In an air throttle, outgoing air must pass a needle, while incoming air must pass freely. This part divides the two paths.

- Datum: the lower face of its pocket in a brass stem. The pocket is 7 mm across and 2 mm long. Above it is a 6.5 mm chamber.
- A lip below the pocket, open to 6.2 mm, supports the part. It is rolled in from the stem's end once the part has been pressed home from below.
- Needle, from above: it tapers from 2.45 mm at its 3.4 mm shoulder to 1.2 mm, 4.5 mm further down. The shoulder shuts 9 mm above the datum.
- A lip seal, 4.1 mm bore and 2 mm long, seals outward on the chamber wall and folds for air going down.
- The cylinder is below, the hose above.
- Thrust from a hard-shut needle: 400 N.
- Air up to 10 bar; 12,000 a year.

The needle sets the main sizes: 9 mm long, with a 2.5 mm hole. The gap round the needle's 2.45 mm root is only 0.19 mm², so control starts fine. The flat top face takes the shoulder and shuts the hole.

A foot of 7.04 mm presses into the pocket. The 400 N goes straight down through it onto the lip.

Above the foot the body is 5.1 mm, which leaves a ring of space to the chamber wall. A groove with a 4.1 mm root, from 5.7 to 8 mm, holds the lip seal there. Incoming air folds the seal, runs down outside and enters through a 2 mm cross hole below it. The two mouths give 6.3 mm². Outgoing air spreads the seal and has only the needle's hole left. The lower bore is widened to 3.4 mm so that it takes both paths.

It is turned in C360 brass, which cuts cleanly. Seat and foot are made in one chucking to stay in line, and the cross hole is drilled in a jig.

The model, in build123d:

```python
"""Needle seat."""

import math
from build123d import *

PRESS = 0.04
EDGE = 0.3  # lead-in and edge break
PLUG_D = 7
SEAT_PLUG = 2
SEAT_L, SEAT_D, SEAT_HOLE, SEAT_BORE, SEAT_BORE_L = 9, 5.1, 2.5, 3.4, 4.4
SEAT_WINDOW_D, SEAT_WINDOW_AT, CHECK_GROOVE = 2, 3.3, (4.1, 5.7, 8)


def half_section(points, plane=Plane.XZ):
    """A half section through (diameter, height) points, to revolve."""
    with BuildSketch(plane) as sketch:
        Polygon(*[(d / 2, z) for d, z in points], align=None)
    return sketch.sketch


def band(d0, d1, z0, z1, plane=Plane.XZ):
    """The section of a ring or a groove."""
    return half_section([(d0, z0), (d1, z0), (d1, z1), (d0, z1)], plane)


def drilled(d, depth, mouth, way):
    """The section of a blind hole with a 140 degree point, that runs from z = mouth toward way."""
    point = d / 2 * math.tan(math.radians(20))
    return [(0, mouth), (d, mouth), (d, mouth + way * depth), (0, mouth + way * (depth + point))]


SEAT_OUTLINE = [(SEAT_D - 2 * EDGE, SEAT_L), (SEAT_D, SEAT_L - EDGE), (SEAT_D, SEAT_PLUG), (PLUG_D + PRESS - EDGE, SEAT_PLUG), (PLUG_D + PRESS, SEAT_PLUG - EDGE), (PLUG_D + PRESS, 0)]

with BuildPart() as seat:
    revolve(half_section([(SEAT_HOLE, 0), (SEAT_HOLE, SEAT_L), *SEAT_OUTLINE]), Axis.Z)
    revolve(half_section(drilled(SEAT_BORE, SEAT_BORE_L, 0, 1)), Axis.Z, mode=Mode.SUBTRACT)
    revolve(band(CHECK_GROOVE[0], PLUG_D, *CHECK_GROOVE[1:]), Axis.Z, mode=Mode.SUBTRACT)
    with Locations(Plane.XZ), Locations((0, SEAT_WINDOW_AT)):  # free flow enters here, behind the check seal
        Cylinder(SEAT_WINDOW_D / 2, PLUG_D, mode=Mode.SUBTRACT)

result = seat.part
```
